The lifting column of a walking trainer has two upright steel tubes. This part ties them together at the back and carries the battery and a circuit board. Heights are from the top of the lift motor, widths from the column's middle.

- Uprights: rear faces in one plane, flat from 52 to 84 mm on each side.
- Battery: 1.35 kg, 26 mm thick, middle at height 185; M4 fixings 113 mm above and below, 30 mm to each side.
- Board: middle at height 405; M3 fixings 60 mm above and below, 40 mm to each side.
- Room: leads cross above height 485; a cover lies 37.8 mm behind the uprights.
- Load: a patient leaning on one armrest twists the column sideways with 179 N m.
- Indoors; 200 a year.

Steel uprights invite a weld, so this is a flat S235 plate, laser-cut, welded on and coated with the frame. It is 160 mm wide: its edges lie at 80 mm, on the flats, with 4 mm of flat left outside them for the weld. It runs from height 45 to 475, clear of the motor and the leads.

The sideways twist becomes 179 / 0.136 = 1.3 kN of shear between the uprights' centre lines. Across the thinnest part, 260 x 4.76 mm, that is about 1 MPa, so strength does not set the thickness. The threads do: 4.76 mm gives M4 more than one diameter, with no nuts to hold inside a closed column. With the battery on it, 7 mm stays free under the cover.

A 170 x 60 mm window behind the battery saves nearly 0.4 kg and stays 28 mm from the fixing rows.

The model, in CadQuery:

```python
"""Tie plate."""

import cadquery as cq

TIE_T, TIE_W, TIE_FOOT, TIE_HEAD = 4.76, 160, 1040, 1470
BATTERY_L = 210
BATTERY_Z = 1180
BATTERY_SCREWS = [(u, v) for u in (-BATTERY_L / 2 - 8, BATTERY_L / 2 + 8) for v in (-30, 30)]
POWER_BOARD_Z = 1400
BOARD_L = 130
BOARD_W = 90
BOARD_HOLES = [(u, v) for u in (5 - BOARD_L / 2, BOARD_L / 2 - 5) for v in (5 - BOARD_W / 2, BOARD_W / 2 - 5)]


def make_tie_plate():
    """Ties the masts, and carries battery and power board. X runs up from its foot."""
    window = (
        cq.Workplane("XY")
        .box(170, 60, TIE_T, centered=(True, True, False))
        .edges("|Z")
        .fillet(12)
        .translate((BATTERY_Z - TIE_FOOT, 0, 0))
    )
    return (
        cq.Workplane("XY")
        .box(TIE_HEAD - TIE_FOOT, TIE_W, TIE_T, centered=(False, True, False))
        .edges("|Z")
        .fillet(4)
        .cut(window)
        .pushPoints([(BATTERY_Z - TIE_FOOT + u, v) for u, v in BATTERY_SCREWS])
        .circle(4 / 2)
        .cutBlind(TIE_T)
        .pushPoints([(POWER_BOARD_Z - TIE_FOOT + u, v) for u, v in BOARD_HOLES])
        .circle(3 / 2)
        .cutBlind(TIE_T)
    )


result = make_tie_plate()
```
